A small quadcopter's electronics sit on a flat plate and need a light cover. Datum: the plate's upper face at the aircraft's centre, y toward the tail; mm.

- Plate corners: (±42, −45), (±64, −23), (±64, 10), (±36, 96).
- M3 screws come from below at (±49.3, −22) and (±36.1, 40.1).
- Inside is a heat sink. Its base is 22 × 58, centred on y = 26, with its top at z = 24.6. Two M3 screws come up through the base at (0, 1) and (0, 51), and their tips are the tallest thing under the crown, at z = 26. The sink's pins stand through the cover and spread to 28 × 34 at their tips. The cover goes on from above.
- A blower, 25 × 25 × 10, stands on the cover, centred on y = 58. It takes 2.2 screws at (±10, 68).
- Four lamps at the nose, 19 apart and 4.5 up, shine through clear windows 8.5 × 3.
- Warm air leaves at the tail.
- Blades sweep circles of 102 radius about (±169, −75) and (±124, 138), their tips about 26 up.
- 150 a year.

Weight and shape both point to a thin sintered shell. PA12 with walls of about 1.2 mm needs no mould, and printing it crown down gives the smoother face where it is seen.

The rim follows the plate. The sides slope in to a crown 68 mm wide, which keeps the tail corners low where the rear blades pass over them. The crown is 28.5 mm up and clears the heat sink's base by 2.7 mm. The tips of the sink's screws set this height, and it leaves 1.3 mm over them. A crown 1 mm lower would clear them by only 0.3 mm, and a sintered part of this size can stray by as much, so they might touch.

The opening for the pins is 29 × 36.2 mm. It is sized for their spread tips, not for their width at the crown, because the shell has to drop over them.

Four 8 mm posts hold brass inserts for the plate's screws, and two small ones take the blower's. At the nose the wall is thickened to seat the windows in openings of 9 × 3.5 mm. Six slots in the tail let the air out.

CAD program (build123d, mm):

```python
"""Shell. z = 0 is the plate's underside, 1.5 mm below the brief's datum."""

import math
from functools import cache
from build123d import *

INSERT_D, INSERT_L = 4, 4  # brass heat-set insert M3
PILOT = 1.8  # for 2.2 mm thread-forming screws
ARM_ANGLES = (-24, 48, 132, 204)  # right front, right rear, left rear, left front
SHELL_BOLT = 54
PLATE_T = 1.5
RIM = ((42, -45), (64, -23), (64, 10), (36, 96))  # right half of the shell's rim
CROWN = ((24, -27), (34, -17), (34, 29), (20, 72))
NOSE_Y = RIM[0][1]
SKIRT_Z, CROWN_Z, SHELL_WALL, SHELL_CORNER, SHELL_EDGE, SHELL_BOSS = 3, 30, 1.2, 9, 5, 8
WINDOW_PITCH = 19
WINDOW = (8.5, 4.2, 3)
WINDOW_Z = 4.5
WINDOW_BACK = -40
WINDOW_PLAY = 0.25
POWER_Y = 26
SINK_TOP_W = 28
PIN_ROWS = 11
PIN_PITCH = 3.2
BLOWER_Y = 58
BLOWER_BOLT = 10
UP = (Align.CENTER, Align.CENTER, Align.MIN)
SIDES = (-1, 1)
BLOWER_BOLTS = [(s * BLOWER_BOLT, BLOWER_BOLT) for s in SIDES]
WINDOWS = [(k - 1.5) * WINDOW_PITCH for k in range(4)]


def block(x, y, z, mode=Mode.ADD):
    """A box between the two values of each span."""
    with Locations((sum(x) / 2, sum(y) / 2, sum(z) / 2)):
        Box(abs(x[1] - x[0]), abs(y[1] - y[0]), abs(z[1] - z[0]), mode=mode)


def rounds(d, z, at=((0, 0),), on=Location(), mode=Mode.ADD):
    """Cylinders over the span z, at places in the frame on."""
    with Locations(*[on * Pos(x, y, min(z)) for x, y in at]):
        Cylinder(d / 2, abs(z[1] - z[0]), align=UP, mode=mode)


def holes(d, z, at=((0, 0),), on=Location()):
    rounds(d, z, at, on, Mode.SUBTRACT)


def insert_holes(z, way, at, on=Location()):
    holes(INSERT_D, (z, z + way * (INSERT_L + 2.5)), at, on)


def slab(w, h, r, z, at=(0, 0), mode=Mode.ADD):
    with BuildSketch(Plane.XY.offset(z[0])) as outline:
        with Locations(at):
            RectangleRounded(w, h, r)
    extrude(outline.sketch, z[1] - z[0], mode=mode)


def both_halves(half):
    return [*half, *[(-x, y) for x, y in reversed(half)]]


def on_arms(*radii):
    return [(r * math.cos(math.radians(a)), r * math.sin(math.radians(a))) for a in ARM_ANGLES for r in radii]


@cache
def canopy(wall):
    """The shell's outer body, or with a wall the room inside it."""
    inset, top = wall * math.sqrt(2), CROWN_Z - wall
    with BuildPart() as body:
        for half, z, less in ((RIM, SKIRT_Z, inset), (CROWN, top, inset - wall)):
            with BuildSketch(Plane.XY.offset(z)):
                Polygon(*both_halves(half), align=None)
                if less:
                    offset(amount=-less, kind=Kind.INTERSECTION)
        loft(ruled=True)
        fillet(body.edges().group_by(Axis.Z)[1], SHELL_CORNER - wall)
        fillet(body.edges().group_by(Axis.Z)[-1], SHELL_EDGE - wall)
        extrude(body.faces().sort_by(Axis.Z)[0], SKIRT_Z - PLATE_T)
    return body.part


blower_bolts = [(x, y + BLOWER_Y) for x, y in BLOWER_BOLTS]
with BuildPart() as fittings:
    rounds(SHELL_BOSS, (PLATE_T, CROWN_Z), on_arms(SHELL_BOLT))
    rounds(5.5, (CROWN_Z - 6.5, CROWN_Z), blower_bolts)
    block((WINDOWS[0] - WINDOW[0], WINDOWS[-1] + WINDOW[0]), (NOSE_Y, WINDOW_BACK), (SKIRT_Z, CROWN_Z))  # the windows' seat
    add(canopy(SHELL_WALL / 2), mode=Mode.INTERSECT)
with BuildPart() as shell:
    add(canopy(0))
    add(canopy(SHELL_WALL), mode=Mode.SUBTRACT)
    add(fittings.part)
    insert_holes(PLATE_T, 1, on_arms(SHELL_BOLT))
    for x in WINDOWS:
        half = WINDOW[0] / 2 + WINDOW_PLAY
        block((x - half, x + half), (NOSE_Y, WINDOW_BACK), (WINDOW_Z - WINDOW_PLAY, WINDOW_Z + WINDOW[2] + WINDOW_PLAY), Mode.SUBTRACT)
    holes(PILOT, (CROWN_Z - 6.5, CROWN_Z), blower_bolts)
    slab(SINK_TOP_W + 1, PIN_ROWS * PIN_PITCH + 1, 2, (CROWN_Z - 3, CROWN_Z), (0, POWER_Y), Mode.SUBTRACT)
    for x in (-15, -9, -3, 3, 9, 15):  # air outlets in the tail
        slab(2.5, 12, 1, (SKIRT_Z, CROWN_Z), (x, (RIM[-1][1] + CROWN[-1][1]) / 2), Mode.SUBTRACT)

result = shell.part
```
